This is the removable cover of an electrical case, 470 mm long (x), 190 deep (y) and 468 high (z). It closes the top and the near side; the other four sides exist.

The datum is the case's near lower left corner: outer near face y = 0, outer top z = 468. The floor's edge stops at y = 2.

- Near side: flanges of the two end walls lie at y = 4, with M4 threads at (x, z) = (42, 308), (401, 306), (415, 270) and (413, 447).
- Top: a flange of the far wall lies at z = 466.5, with M4 threads at x 50 and 420, y 176.

Screws are M4 button heads, 2.2 mm high. Hands and cables pass the near side, so no head may stand out there. The cover must be earthed through a welded tab and comes off for service. It carries only itself, indoors. We build 40 a year.

Two open sides that meet at an edge call for one sheet with one fold. I use 1.5 mm DC01 steel, which takes a weld-on earth tab, zinc plated and chromated so that the surface stays conductive.

The near wall lies at y = 0 to 1.5, just clear of the floor's edge at 2. The flanges it is screwed to are at y = 4, which leaves 2.5 mm to bridge. Four round dimples, 22 mm across and 2.5 mm deep, bring the sheet back to the flanges. They also sink the 2.2 mm screw heads 0.3 mm below the outer face, with no loose spacers.

The top lies directly on the far wall's flange, so its two screws need plain 4.5 mm holes.

A turret press punches the blank and forms the dimples with a standard tool; a brake makes the fold. Forty covers a year would not pay for a die of their own.

The part in build123d (millimetres):

```python
"""Controller cover."""

from collections import namedtuple
from build123d import *

X, Y, Z = Vector(1, 0, 0), Vector(0, 1, 0), Vector(0, 0, 1)
ADD, CUT = Mode.ADD, Mode.SUBTRACT
HERE = [Location()]
SHEET = 1.5
CONTROLLER, FLOOR_BOX = (470, 190, 468), (365, 275, 310)
DIMPLE_D = 22
DIMPLE_DEPTH = 2.5
CAP = "ISO4762"
BUTTON = "ISO7380"
GRUB = "ISO4026"
CLEARANCE = {3: 3.4, 4: 4.5, 5: 5.5, 6: 6.6, 8: 9}
HEADS = {  # across, high, key
    CAP: {3: (5.5, 3, 2.5), 4: (7, 4, 3), 5: (8.5, 5, 4), 6: (10, 6, 5), 8: (13, 8, 6)},
    BUTTON: {3: (5.7, 1.65, 2), 4: (7.6, 2.2, 2.5), 5: (9.5, 2.75, 3)},
    GRUB: {3: (3, 0, 1.5), 4: (4, 0, 2)},
}
Screws = namedtuple("Screws", "kind d length grip sink places")


def lay(origin, x_dir, z_dir):
    return Location(Plane(origin, x_dir=x_dir, z_dir=z_dir))


def grid(xs, ys, zs):
    return [(x, y, z) for x in xs for y in ys for z in zs]


def each(outer, *inner):
    """The inner places, repeated in each outer one."""
    return [a * b for a in outer for b in inner]


def screws(kind, d, length, grip, way, points, on=HERE, sink=0):
    """Screws whose heads bear at the points and whose shanks point along way, clear for grip and then in thread."""
    return Screws(kind, d, length, grip, sink, each(on, *(Location(Plane(p, z_dir=-way)) for p in points)))


def outline(plane, corners):
    """A sketch through corners (u, v), or (u, v, radius) where it is rounded."""
    with BuildSketch(plane) as shape:
        turn = sum(a[0] * b[1] - a[1] * b[0] for a, b in zip(corners, [*corners[1:], corners[0]]))
        Polygon(*(c[:2] for c in (corners if turn > 0 else corners[::-1])), align=None)
        for radius in sorted({c[2] for c in corners if len(c) > 2 and c[2]}):
            fillet([shape.vertices().sort_by_distance((c[0], c[1], 0))[0] for c in corners if c[2:] == (radius,)], radius)
    return shape.sketch


def prism(axis, start, end, corners, mode=ADD):
    """An outline extruded along an axis. Its corners are (y, z) along X, (x, z) along Y and (x, y) along Z."""
    plane = Plane.YZ.offset(start) if axis == X else Plane.XZ.offset(-start) if axis == Y else Plane.XY.offset(start)
    extrude(outline(plane, corners), amount=end - start, dir=axis, mode=mode)


def folded(axis, start, end, line, t):
    """Sheet with one face on the line and its metal to the left of it, bent to an inside radius of t."""
    ways = [(Vector(b) - Vector(a)).normalized() for a, b in zip(line, line[1:])]
    right, left = [], []
    for point, before, after in zip(line, [ways[0], *ways], [*ways, ways[-1]]):
        back = Vector(point) + Z.cross(before + after) * (t / (1 + before.dot(after)))
        turn = before.cross(after).Z
        radii = (0, 0) if abs(turn) < 1e-6 else (2 * t, t) if turn > 0 else (t, 2 * t)
        right.append((*point, radii[0]))
        left.append((back.X, back.Y, radii[1]))
    prism(axis, start, end, right + left[::-1])


def bore_for(group, on, d, top, depth):
    places = [seat.inverse() * place * Pos(0, 0, top) for seat in on for place in group.places]
    distinct = {tuple(round(v, 2) + 0 for v in (*p.position, *p.z_axis.direction)): p for p in places}
    with Locations(*distinct.values()):
        Cylinder(d / 2, depth, align=(Align.CENTER, Align.CENTER, Align.MAX), mode=CUT)


def clear(*groups, on=HERE):
    """Clearance holes and counterbores for these screws, in a piece that stands at the places on."""
    for group in groups:
        bore_for(group, on, CLEARANCE[group.d], 0, group.grip)
        if group.sink:
            bore_for(group, on, HEADS[group.kind][group.d][0] + 1, group.sink, group.sink)


DIMPLES = [(42, 308), (413, 447), (401, 306), (415, 270)]
COVER_SCREWS = {CONTROLLER: screws(BUTTON, 4, 5, SHEET, Y, [(x, DIMPLE_DEPTH, z) for x, z in DIMPLES]),
                FLOOR_BOX: screws(BUTTON, 4, 5, SHEET, Y, [(FLOOR_BOX[0] - 12, 0, FLOOR_BOX[2] - 22), (14, 0, 30)])}


def lid_screws(size):
    return screws(BUTTON, 4, 5, SHEET, -Z, grid((50, size[0] - 50), [size[1] - 14], [size[2]]))


size = CONTROLLER
dimples = DIMPLES

length, width, height = size
with BuildPart() as cover:
    folded(X, 0, length, [(width, height), (0, height), (0, 0)], SHEET)
    for x, z in dimples:
        for y, mode in ((SHEET, ADD), (0, CUT)):
            with Locations(lay((x, y, z), X, Y)):
                Cone(DIMPLE_D / 2, DIMPLE_D / 2 - DIMPLE_DEPTH, DIMPLE_DEPTH, align=(Align.CENTER, Align.CENTER, Align.MIN), mode=mode)
    clear(COVER_SCREWS[size], lid_screws(size))

result = cover.part
```
